A panel to close the long side of a mobile robot's base and hide its drive wheel. Datum: the floor under the robot's middle; x along the side, y outward, z up.

- Two steel angles are glued to its inner face, at y = 284. Each is 30 mm wide, at x = ±111, from z = 119 to 155.
- An acrylic light strip, 632 mm long and 3 mm thick, is glued along its top. A laser scanner looks out above, so nothing may stand higher than z = 192, strip included.
- The drive wheel, 125 mm across at x = 0, reaches y = 240 and moves 20 mm up and down. Hide it to below z = 90.
- Castor wheels, 125 mm high, swivel about x = ±306, y = 203 and sweep a 101 mm radius. Leave 20 mm round them.
- Stay within y = 290 and x = ±340.
- Wiped with disinfectant, knocked by shoes. Twenty a year, the same for both sides.

Twenty a year won't pay for an injection mould, but a simple forming tool is cheap. So this is a shallow tray of ABS, vacuum-formed over a raised tool, with a 3 mm wall. The tool shapes the inside, which is the face that the angles are glued to. All sides lean 3 degrees so that the part comes off.

The tray is 42 mm deep. Its top side, at z = 186, is the ledge for the light strip, which then ends at about 190.

In the middle a 352 mm wide apron hangs down to z = 73 and hides the drive wheel. Beyond it the panel narrows to wings that end at z = 153, 28 mm over the castors. A 58 mm radius joins apron and wing, and the castors still pass it freely.

The front edge is rounded to 6 mm, kinder to shoes and to the sheet as it stretches. Left and right halves match, so one tool serves both sides of the robot.

CAD program (CadQuery, mm):

```python
"""Side skirt."""

from math import radians, tan
import cadquery as cq

SHELL_T = 3
DRAFT = 3
SKIRT_DEPTH = 42
SKIRT_TOP = 186
SKIRT_WING = 153
SKIRT_LOW = 73
SKIRT_ARCH = 58
SIDE_SKIRT = (-336, 336, 176)


def skirt_form(sizes, inset, below=0):
    """A skirt as a solid: Y is the height above the floor, Z points outward from its open side."""
    grow = below * tan(radians(DRAFT)) - inset
    left, right, apron = sizes[0] - grow, sizes[1] + grow, sizes[2] + grow
    top, wing, low = SKIRT_TOP + grow, SKIRT_WING - grow, SKIRT_LOW - grow
    rim = (
        cq.Sketch()
        .polygon([
            (left, top), (left, wing), (-apron, wing), (-apron, low),
            (apron, low), (apron, wing), (right, wing), (right, top), (left, top),
        ])
        .vertices("<X or >X or <Y or >Y")
        .fillet(11 + grow)
        .reset()
    )
    for x, tip in ((-apron, left), (apron, right)):
        rim = (
            rim.vertices(cq.selectors.NearestToPointSelector((x, wing, 0)))
            .fillet(min(SKIRT_ARCH, abs(tip - x) - 13) - grow)
            .reset()
        )
    return (
        cq.Workplane("XY")
        .workplane(offset=-below)
        .placeSketch(rim)
        .extrude(SKIRT_DEPTH - inset + below, taper=DRAFT)
        .faces(">Z")
        .edges()
        .fillet(6 - inset)
    )


def make_skirt(sizes):
    return skirt_form(sizes, 0).cut(skirt_form(sizes, SHELL_T, 1))


result = make_skirt(SIDE_SKIRT)
```
